- Small air valve spool that tells a pump's main valve to reverse. 1,000 a year.
- Runs in a 9 mm bore, 45 mm long. Datum: the middle of the bore.
- Ports, each a ring of 1 mm holes: feed at 0, signals at ±7, vents at ±14 mm.
- In each end position one signal must be fed and the other vented.
- Two loose pins with 8 mm heads push it from either end; each ends its push with its head 23 mm from the middle. They move it about 3 mm each side of the middle, and up to 2 mm further when the pump's end stops give.
- It must stay where it was left, without a spring.
- Air to 8.6 bar, often damp, no added oil.

The spool must seal well and also stay put, and O-rings do both: their friction replaces a detent. Three sit at -14, 0 and 14 mm. With the spool about 3 mm to one side, the middle ring stands between the feed and one signal; the feed reaches the other signal, and the first one vents.

Each ring has 1.5 mm cord in a groove 2 mm wide with a 6.5 mm floor. In the 9 mm bore that leaves 1.25 mm, a squeeze of 17%. Between the rings the spool is waisted to 6 mm over 10.5 mm, which gives the air its way along.

The body is 52 mm long to meet both pins, and 8.9 mm in diameter, so that only the rings rub hard. It is 316 stainless steel because of the damp air, turned and then ground outside. Half-millimetre chamfers lead it into the bore.

CAD program (CadQuery, mm):

```python
"""Pilot spool."""

import cadquery as cq

SIDES = (1, -1)
PILOT_PITCH = 7
PILOT_BORE = 9
PILOT_SPOOL_L = 52


def groove(d, z, w):
    """The ring that a grooving tool takes out: floor diameter, middle, width."""
    return (
        cq.Workplane("XY", origin=(0, 0, z - w / 2))
        .circle(d / 2 + 15)
        .circle(d / 2)
        .extrude(w)
    )


PILOT_LANDS = [k * 2 * PILOT_PITCH for k in (-1, 0, 1)]
PILOT_SPOOL_GROOVES = [*((6.5, z, 2) for z in PILOT_LANDS), *((6, s * PILOT_PITCH, 10.5) for s in SIDES)]

part = (
    cq.Workplane("XY")
    .cylinder(PILOT_SPOOL_L, PILOT_BORE / 2 - 0.05)
    .edges("%CIRCLE")
    .chamfer(0.5)
)
for d, z, w in PILOT_SPOOL_GROOVES:
    part = part.cut(groove(d, z, w))

result = part
```
